- Landing gear for one side of a toy camera drone; the same part should fit the other side.
- Datum: the craft's middle on the floor, x toward this side, y fore and aft.
- Belly seats: two flat pads at z = 29.8, y = ±37. Each has a pilot for a 1.7 x 7 mm screw at x = 27, and a 2.6 mm socket, 4.2 mm deep, at x = 34.3.
- A camera hangs down to z = 15 and must stay clear of the floor.
- Leave the belly free inside x = 22, where the battery comes out.
- Load: a landing on one side at ten times 140 g, so 7 N on each of two fixing points. It should flex, not crack.
- Changed at home with a small screwdriver.
- 200,000 a year.

Flexing without cracking points to polypropylene. The skid is one bent rod, moulded in one shot: down from the front pad, along the floor and up to the rear pad. It is the same fore and aft, so turned half round it fits the other side.

The legs spread from x = 34.3 at the belly to 51 mm at the runner. Each leg is an oval, deepest toward the side at its top, where the bending is greatest. At 7 N the sideways bending gives about 7 x 13.6 / 8.9 = 11 MPa, against some 30 at yield; fore-and-aft bending adds to it.

At each end a 2.4 mm flange lies on the pad. A peg 3.5 mm high enters the socket and takes the side loads, so one screw is enough. A curved web blends flange into leg, and a well in it takes the screw's head. The stepped parting follows the legs, and no slide is needed.

The part in build123d (millimetres):

```python
"""Skid. Alike fore and aft, so that one skid serves both sides."""

import math
from bisect import bisect
from build123d import *

WALL = 0.9
DRAFT = 0.75
CLEAR = 2.0
HEAD_WELL = 3.7
WELL_BOSS = HEAD_WELL + 2 * WALL
SKID_TOP, SKID_FLANGE, SKID_Y, SKID_SCREW_X, SKID_LEG_X, SKID_PEG, SKID_PEG_LONG = 29.8, 2.4, 37, 27, 34.3, 2.4, 3.5
SKID_TAB = 4.2
SKID_LINE = [(SKID_LEG_X, SKID_Y, SKID_TOP + 0.8), (35.6, 37.6, 20), (37.4, 39, 10), (41.2, 40.2, 3.6), (47.5, 37, 2.2), (51, 26, 2.2), (50, 11, 2.1), (49, 0, 2.1)]
SKID_BLEND, SKID_WEB = [(24, 26.2), (30.5, 22.6), (34.4, 15)], 2  # from the flange's end into the leg: x, height
SKID_SECTION = [(0, 3.9, 6.4), (0.08, 3.9, 5.2), (0.2, 4.3, 4.4), (0.3, 4.2, 4.4), (0.5, 3.8, 4.2)]  # share of the length, two diameters


def fair(table, x):
    """The values at x on a smooth line through a table's rows; it leaves both ends level."""
    k = min(max(bisect([row[0] for row in table], x) - 1, 0), len(table) - 2)
    a, b = table[k], table[k + 1]
    step = b[0] - a[0]
    t = min(max((x - a[0]) / step, 0), 1)

    def slope(i, c):
        if i in (0, len(table) - 1):
            return 0
        p, q, r = table[i - 1:i + 2]
        before, after = q[0] - p[0], r[0] - q[0]
        return ((q[c] - p[c]) / before * after + (r[c] - q[c]) / after * before) / (before + after)

    return [(1 + 2 * t) * (1 - t) ** 2 * a[c] + t * (1 - t) ** 2 * step * slope(k, c)
            + t * t * (3 - 2 * t) * b[c] + t * t * (t - 1) * step * slope(k + 1, c) for c in range(1, len(a))]


def post(at, root, tip, d, draft=DRAFT):
    """An upright round boss, pin or bore, d across at its tip and drafted toward its root."""
    plane = Plane((*at, tip), z_dir=(0, 0, root - tip))
    grow = abs(root - tip) * math.tan(math.radians(draft))
    return Solid.make_cone(d / 2, d / 2 + grow, abs(root - tip), plane) if draft else Solid.make_cylinder(d / 2, abs(root - tip), plane)


def pad(at, size, root, tip, corner=0.0, draft=DRAFT):
    """An upright rectangular pad or pocket, of that size at its tip and drafted toward its root."""
    grow = abs(root - tip) * math.tan(math.radians(draft))
    with BuildPart() as shape:
        for z, more in ((tip, 0), (root, grow)):
            with BuildSketch(Plane((*at, z))):
                if corner >= min(size) / 2:
                    SlotOverall(max(size) + 2 * more, min(size) + 2 * more, rotation=90 * (size[1] > size[0]))
                elif corner:
                    RectangleRounded(size[0] + 2 * more, size[1] + 2 * more, corner + more)
                else:
                    Rectangle(size[0] + 2 * more, size[1] + 2 * more)
        loft(ruled=True)
    return shape.part.solid()


def rod(path, sizes, side, count):
    """A rod lofted along a path. sizes gives its diameter, or the two of an oval, of which the second lies toward side."""
    sections = []
    for k in range(count + 1):
        t = k / count
        way, d = path % t, sizes(t)
        across = side(t) - way * side(t).dot(way)
        plane = Plane(path @ t, x_dir=across, z_dir=way)
        halves = []
        for half in (1, -1):
            points = [plane.from_local_coords((half * d[-1] / 2 * math.cos(a), half * d[0] / 2 * math.sin(a))) for a in (j * math.pi / 4 for j in range(5))]
            halves.append(Edge.make_spline(points, [plane.y_dir * (end * half * d[0] * math.pi / 8) for end in (1, -1)], parameters=list(range(5)), scale=False))
        sections.append(Wire(halves))
    return Solid.make_loft(sections)


def both_sides(shape, plane=Plane.XZ):
    return [shape, shape.mirror(plane)]


def skid_path():
    return Edge.make_spline([*((x, -y, z) for x, y, z in SKID_LINE), *SKID_LINE[-2::-1]])


def skid_blend():
    """The rear leg's blend into its flange, with the well for the screw's head."""
    seat, at = SKID_TOP - SKID_FLANGE, (SKID_SCREW_X, SKID_Y)
    with BuildPart() as outline:
        with BuildSketch(Plane.XZ):
            with BuildLine():
                ThreePointArc(*SKID_BLEND)
                Polyline(SKID_BLEND[2], (SKID_BLEND[2][0], SKID_TOP), (SKID_BLEND[0][0], SKID_TOP), SKID_BLEND[0])
            make_face()
        extrude(amount=-2 * SKID_Y)
    with BuildPart() as blend:
        add([post(at, seat, seat - 5, WELL_BOSS - 0.2), post(at, seat, SKID_TOP, WELL_BOSS - 0.2),
             pad(((SKID_SCREW_X + SKID_LEG_X) / 2, SKID_Y + 0.3), (SKID_LEG_X - SKID_SCREW_X + 0.4, SKID_WEB), seat, SKID_BLEND[2][1])])
        add(outline.part, mode=Mode.INTERSECT)
        add(post(at, seat - 6, seat, HEAD_WELL - 0.2), mode=Mode.SUBTRACT)
    return blend.part


blends = both_sides(skid_blend())
with BuildPart() as skid:
    add(rod(skid_path(), lambda t: fair(SKID_SECTION, min(t, 1 - t)), lambda t: Vector(1, 0, 1), 40))
    split(bisect_by=Plane.XY.offset(SKID_TOP), keep=Keep.BOTTOM)
    for y in (SKID_Y, -SKID_Y):
        with BuildSketch(Plane.XY.offset(SKID_TOP - SKID_FLANGE)):
            with Locations(((SKID_SCREW_X + SKID_LEG_X - 2.4) / 2, y)):
                SlotCenterToCenter(SKID_LEG_X - 2.4 - SKID_SCREW_X, SKID_TAB)
        extrude(amount=SKID_FLANGE)
        add(post((SKID_LEG_X, y), SKID_TOP - 0.1, SKID_TOP + SKID_PEG_LONG, SKID_PEG - 0.1))
        chamfer(edges(Select.LAST).group_by(Axis.Z)[-1], 0.3)
    add(blends)
    add([post((SKID_SCREW_X, y), SKID_TOP - SKID_FLANGE, SKID_TOP, CLEAR + 0.1, 0) for y in (SKID_Y, -SKID_Y)], mode=Mode.SUBTRACT)

result = skid.part
```
